- Driven gear of a micro servo: takes a motor's 43,000 rpm down to about 12,500 rpm on a leadscrew.
- Datum: the wheel's outer face, z = 0, with z toward the frame; mm.
- Mating pinion: 9 teeth, module 0.25, 20°, profile shift +0.3, root diameter 1.58, at 5.0 centres; its teeth cover z -0.15 to 1.55.
- Leadscrew seat: 1.2 across, knurl about 0.05 proud, from z -0.05 to 1.5, where the screw steps up to 1.6.
- Room: radius 4.8; the circuit board's edge is at z 1.55 and the rim must stay clear of it.
- Torque 1.6 mN m at stall, reversing all the time.
- Under 0.1 g, since three servos fly in one small helicopter.
- Open to outdoor air, -5 to 50 °C.
- 150,000 a year.

The centres and module allow 2 x 5.0 / 0.25 = 40 teeth, so the wheel has 31 and the ratio is 3.44. Its profile shift is -0.3, which balances the pinion's and keeps the 5.0 mm centres. I lengthen the tips by 0.05 mm for more overlap; at 8.2 mm across they still clear the pinion's root by 0.11 mm.

PA6 is strong enough. The tooth force is 1.6 / 3.875 = 0.41 N, and at the tooth's foot 6 x 0.41 x 0.46 / (1.0 x 0.40²) = 7 MPa. The wheel weighs 0.05 g, where brass would take 0.37 g.

The rim is 1.0 mm wide, so it ends 0.55 mm before the board. A 2.6 mm hub carries on to 1.5 mm and uses the whole seat. Its bore is 1.18 mm: a light press on the plain steel, while the knurl cuts in and carries the torque. The outer face has a dish 0.1 mm deep. Three pin gates in the dish, 120° apart, fill the rim evenly; a single one would sit to one side of the bore and pull the rim out of round.

The model, in build123d:

```python
"""Wheel. z = 0 is the outer face; the hub points to the housing."""

import math
from build123d import *

MODULE = 0.25
PRESSURE_ANGLE = 20
WHEEL_TEETH = 31
SHIFT = 0.3
BACKLASH = 0.06
WHEEL_TIP_ADD = 0.05  # long tips: the teeth pass from centres of 4.94, and the contact ratio is 1.28 up to 5.04 and 1.05 at 5.13
WHEEL_W = 1
DISH_D = 5.8
DISH_DEPTH = 0.1
HUB_D = 2.6
HUB_L, HUB_R = 1.5, 0.2
WHEEL_PRESS = 0.02
LEAD_IN = 0.1
SEAT_D = 1.2
CENTRE_MIN = (Align.CENTER, Align.CENTER, Align.MIN)


def gear_section(teeth, shift, tip_cut=0, root_cut=0):
    """Involute teeth, one of them centred on +x, with fully rounded roots below the base circle."""
    alpha, pitch_r, step = math.radians(PRESSURE_ANGLE), MODULE * teeth / 2, 2 * math.pi / teeth
    base_r, root_r, tip_r = pitch_r * math.cos(alpha), pitch_r - (1.25 - shift) * MODULE - root_cut, pitch_r + (1 + shift) * MODULE - tip_cut
    thickness = MODULE * (math.pi / 2 + 2 * shift * math.tan(alpha)) - BACKLASH / 2

    def flank(r, mid, side):
        roll = math.acos(base_r / r)
        angle = mid + side * (thickness / (2 * pitch_r) + math.tan(alpha) - alpha - math.tan(roll) + roll)
        return r * math.cos(angle), r * math.sin(angle)

    with BuildSketch() as section:
        with BuildLine():
            for mid in (tooth * step for tooth in range(teeth)):
                for side in (-1, 1):
                    Spline([flank(base_r + (tip_r - base_r) * (k / 4) ** 2, mid, side) for k in range(5)])
                ThreePointArc([flank(tip_r, mid, side) for side in (-1, 0, 1)])
                ThreePointArc(flank(base_r, mid, 1), (root_r * math.cos(mid + step / 2), root_r * math.sin(mid + step / 2)), flank(base_r, mid + step, -1))
        make_face()
    return section.sketch


with BuildPart() as wheel:
    extrude(gear_section(WHEEL_TEETH, -SHIFT, -WHEEL_TIP_ADD), WHEEL_W)
    Cylinder(HUB_D / 2, HUB_L, align=CENTRE_MIN)
    fillet(wheel.faces().filter_by(Axis.Z).sort_by(Axis.Z)[1].inner_wires().edges(), HUB_R)
    with BuildSketch():
        Circle(DISH_D / 2)
        Circle(HUB_D / 2, mode=Mode.SUBTRACT)
    extrude(amount=DISH_DEPTH, mode=Mode.SUBTRACT)
    Cylinder((SEAT_D - WHEEL_PRESS) / 2, HUB_L, align=CENTRE_MIN, mode=Mode.SUBTRACT)
    chamfer(wheel.faces().sort_by(Axis.Z)[-1].inner_wires().edges(), LEAD_IN)

result = wheel.part
```
